A robot arm's hollow base is open underneath, so that fitters can reach its motor and cables. Once the arm is wired the opening has to be closed. Datum: the base axis, x forward, in mm.

- The seat lies 7 mm above the floor. Its outline has radius 131.7 about (0, 0), 29.7 about (-98, ±54) and 19.7 about (-129, ±37), joined by tangents.
- The opening inside it is about 238 mm across.
- Six M4 threads, 6.5 deep: (125, 0), (62.5, ±108.3), (-62.5, ±108.3) and (-142, 0).
- A 1 mm seal of solid nitrile rubber, about 13 mm wide, lies between; washers in its screw holes stop it at 0.8 mm. Cover and screw heads must stay clear of the floor.
- Mains-voltage wiring runs above, so a metal cover has to be earthed, without a wire of its own.
- Dust and splashed coolant reach it. 300 a year.

Only its seal loads this cover, so it can be a flat plate. I cut it by laser from 2 mm DC01, which needs no tool and follows the odd outline at no extra cost.

The outline keeps 0.7 mm inside the seat: radii of 131, 29 and 19 mm about the same centres. Six 4.5 mm holes give the M4 screws some play.

Height decides the thickness. Below the seat come 0.8 mm of seal, 2 mm of plate and 2.2 mm of button head, which leaves 2 mm above the floor. An M4 x 8 screw then reaches 5.2 mm into its 6.5 mm thread.

With the solid rubber seal this plate won't keep coolant out. Squeezed by a fifth, the rubber pushes with about 10 N per mm of rim, but 1 N/mm already bows the plate 0.2 mm between screws some 130 mm apart, and 0.2 mm is all the squeeze there is. So I ask the seal's designer for soft closed-cell nitrile foam instead, 1.5 mm thick, with the same washers. At 1 to 2 N/mm the plate then bows 0.2 to 0.4 mm, out of 0.7 mm of squeeze, which leaves at least 0.3 mm midway between screws. The washers still hold the plate 0.8 mm below its seat, so its height and its screws suit the foam.

The plate is zinc plated, not painted. Zinc keeps off rust and conducts, so the screws can earth the cover; a continuity test must confirm it, as their threads carry thread locker.

CAD program (OpenSCAD, mm):

```openscad
// Bottom cover.

$fn = 360;

CLEARANCE = 4.5;  // M4
FLOOR_LAPS = [12, 7, 12, 12, 7];
BACK_X = -149;
FLOOR_OPENING = [[0, 0, 119], [-98, 54, 22], [-129, 37, 7], [-129, -37, 7], [-98, -54, 22]];
PANEL_SHEET = 2;
eps = 0.01;

function polar(radius, angle) = radius * [cos(angle), sin(angle)];

floor_cover_side = [for (i = [0 : len(FLOOR_OPENING) - 1])
    [FLOOR_OPENING[i][0], FLOOR_OPENING[i][1], FLOOR_OPENING[i][2] + FLOOR_LAPS[i]]];

floor_screws = concat(
    [for (angle = [0, 60, 120, 240, 300]) polar(FLOOR_OPENING[0][2] + 6, angle)],
    [[BACK_X + 7, 0]]
);

module outline(lobes) {
    hull()
        for (lobe = lobes)
            translate([lobe[0], lobe[1]])
                circle(r = lobe[2]);
}

module pierced(points, d, start, end) {
    for (p = points)
        translate([p[0], p[1], start - eps])
            cylinder(d = d, h = end - start + 2 * eps);
}

module cover() {
    difference() {
        linear_extrude(height = PANEL_SHEET)
            outline(floor_cover_side);
        pierced(floor_screws, CLEARANCE, 0, PANEL_SHEET);
    }
}

cover();
```
